On the trolley of a gantry, an upright plate guides a vertical slide with a gripper and a sack below it. When the bridge stops hard, the hanging mass tries to tip this upright. Brace it from behind.

- The upright is 160 mm wide and rises 77 mm above the trolley's horizontal plate. Its rear face is your datum.
- The horizontal plate runs on behind it; the next obstacle stands 250 mm back.
- Screws enter the upright from behind, with 8.5 mm heads. They sit 16 and 48 mm either side of the centre, 9 and 45 mm above the plate. A driver must reach them after welding.
- Load: 123 kg, slowed at 7.7 m/s², 0.855 m below the plate, so about 810 Nm fore and aft.

The trolley is accelerated all day, so keep the weight down. Two on each machine, 40 a year.

The moment acts fore and aft, so the brace must be a web standing in that direction. One in the middle would clear the inner screws' heads by 8.6 mm, but take all 810 Nm: about 213 MPa in the section below, too near the 235 MPa at which S235 yields. A pair near the upright's edges, 70 mm from the centre, halves that and leaves the driver free. Each then takes about 405 Nm.

The web is 60 mm high where it meets the upright and 6.35 mm thick. Counted alone, that section has 3,810 mm³, so the hard stop gives about 106 MPa in S235.

It runs 130 mm back along the trolley's plate, which spreads the pull over a long weld and ends well short of the obstacle. The top slopes down, since the moment falls off toward the rear. Blunt ends, 15 mm long at the top and 15 mm high at the tail, give the welds somewhere to finish. It is laser-cut flat and painted after welding.

The model, in CadQuery:

```python
"""Trolley gusset."""

import cadquery as cq

T6 = 6.35

result = (
    cq.Workplane("YZ")
    .workplane(offset=-T6 / 2)
    .polyline([(0, 0), (0, 60), (-15, 60), (-130, 15), (-130, 0)])
    .close()
    .extrude(T6)
)
```
